This part joins the body of a hand rivet gun to its screwed-in nosepiece and guides the sliding jaw case. Take the body's underside as z = 0, with z up.

The body's floor is 2.5 mm thick with a 16 mm hole. The nosepiece has a 9 mm long M8 × 0.75 thread and a 10 mm hexagon, which seats at z = -39.5. The jaw case is a 13 mm cylinder. Its front travels from z = -20.6 down to -28.4, and there your part must stop it. A pin about 19 to 27 mm above the underside moves the case's upper end sideways, from 0.2 mm one way to 0.8 mm the other, so it rocks by about a degree.

The rivet pushes the nosepiece upward with up to 6.5 kN, and all of that goes into the floor. The joint is permanent. Yearly need: 50,000.

It is a deep cup with a thick bottom, so I cold extrude it from C10C, then turn the spigot and drill and tap the tip. C10C also welds well, which the permanent joint needs.

The outside is 18 mm across and ends in a 15.9 mm spigot, 2.5 mm long, which fills the floor's thickness. The shoulder of about 1 mm locates the tube for a weld all round, which carries the push.

The bore has two widths because the case rocks. For 12 mm at the bottom it is 13.5 mm and guides the case's front. Above that it opens to 14.3 mm, which clears the leaning case. The wall there carries 6500 / 94 mm² = 69 MPa.

The bottom is 11 mm thick. It holds the whole 9 mm thread, and its inner face at z = -28.5 is the case's stop. Outside, the tip narrows to 13.5 mm.

CAD program (OpenSCAD, mm):

```openscad
// Nose tube.

$fn = 96;

sheet = 2.5;
tube_d = 18;
tube_len = 39.5;
tip_d = 13.5;
tip_len = 5;
spigot_hole = 16;
spigot_play = 0.1;
end_wall = 11;
guide_d = 13.5;
guide_len = 12;
mouth_d = 14.3;
thread_d = 8;

function tube_profile() =
    let (floor_z = end_wall - tube_len, spigot = (spigot_hole - spigot_play) / 2)
    [
        [thread_d / 2, -tube_len],
        [tip_d / 2, -tube_len],
        [tube_d / 2, tip_len - tube_len],
        [tube_d / 2, 0],
        [spigot, 0],
        [spigot, sheet],
        [mouth_d / 2, sheet],
        [mouth_d / 2, floor_z + guide_len + 2],
        [guide_d / 2, floor_z + guide_len],
        [guide_d / 2, floor_z],
        [thread_d / 2, floor_z]
    ];

rotate_extrude()
    polygon(tube_profile());
```
